The electronics tray of a tubular probe is fixed at one end only. Design the piece that steadies its free end inside the tube, so that it neither sags nor rattles when the probe is knocked.

Take the tube's axis as datum, y up. The tube's raw bore is 53 mm, and the tray is pushed along it for most of its length at assembly. The tray is aluminium, 40 wide, from y −16 to y −10. Its end face has two M3 threads, 7 deep, at x ±12, y −13.

A circuit board's tongue, 24 wide, runs on past the tray's end at y −4 to −2.4, with plugs on top up to y 2 and leads above them. It must pass through. There is room for 11 mm along the tube, from the tray's end face to the next part. The loaded tray weighs about 0.4 kg. The inside is dry. 60 a year.

A ring bolted to the tray's end face can use the whole bore for support and leave its middle open. I turn it from acetal rod, which slides along the raw aluminium bore without scoring it, then mill the window and the screw holes.

It is 52.7 mm across, so it passes the 53 mm bore with 0.15 mm a side. That gap alone would rattle. A groove of 50 mm diameter therefore holds a 50 × 2 O-ring, squeezed by a quarter in the 1.5 mm left for it. The leading edge has a 1 mm chamfer to start it into the tube.

The window is a 44 mm circle cut off by a sill at y −8. That leaves 4 mm under the board for solder joints, and 3 mm of ring behind the groove. The ring is 6 mm thick, so M3 × 12 screws reach 6 mm into the tray.

The part in build123d (millimetres):

```python
"""Support ring."""

import math
from build123d import *

CLEAR = {2: 2.4, 2.5: 2.7, 3: 3.4, 4: 4.5}  # clearance holes
TUBE_D = 60
SEAL_GROOVE_W = 2.65
DECK_BELOW = 10
TRAY_T = 6
SUPPORT_D = 52.7
SUPPORT_T = 6
SUPPORT_BORE = 44
SUPPORT_SILL = 8
SUPPORT_R = 3.5
SUPPORT_SCREW_X = 12
SUPPORT_GROOVE_D, SUPPORT_GROOVE_Z = 50, 2.6  # an O-ring 50 x 2 keeps the tray from rattling in the raw bore
SUPPORT_SCREWS = [(s * SUPPORT_SCREW_X, -DECK_BELOW - TRAY_T / 2) for s in (-1, 1)]


def broken(points):
    """A closed outline of (r, z) or (r, z, chamfer) corners, with the chamfers cut."""
    out = []
    for before, (r, z, *cut), after in zip(points[-1:] + points[:-1], points, points[1:] + points[:1]):
        for other in (before, after) if cut else ():
            share = cut[0] / math.dist((r, z), other[:2])
            out.append((r + (other[0] - r) * share, z + (other[1] - z) * share))
        out += [] if cut else [(r, z)]
    return out


def half_section(points):
    with BuildSketch(Plane.XZ) as section:
        Polygon(*broken(points), align=None)
    return section.sketch


def band(inside_d, outside_d, z0, z1):
    return half_section([(inside_d / 2, z0), (outside_d / 2, z0), (outside_d / 2, z1), (inside_d / 2, z1)])


def support_window():
    with BuildSketch() as window:
        Circle(SUPPORT_BORE / 2)
        with Locations((0, -SUPPORT_SILL)):
            Rectangle(SUPPORT_D, SUPPORT_D, align=(Align.CENTER, Align.MAX), mode=Mode.SUBTRACT)
        fillet(window.vertices().group_by(Axis.Y)[0], SUPPORT_R)
    return window.sketch


with BuildPart() as ring:
    revolve(half_section([(0, 0), (SUPPORT_D / 2, 0), (SUPPORT_D / 2, SUPPORT_T, 1), (0, SUPPORT_T)]), Axis.Z)
    revolve(band(SUPPORT_GROOVE_D, TUBE_D, SUPPORT_GROOVE_Z - SEAL_GROOVE_W / 2, SUPPORT_GROOVE_Z + SEAL_GROOVE_W / 2), Axis.Z, mode=Mode.SUBTRACT)
    extrude(support_window(), SUPPORT_T, mode=Mode.SUBTRACT)
    with Locations(*SUPPORT_SCREWS):
        Hole(CLEAR[3] / 2, SUPPORT_T)

result = ring.part
```
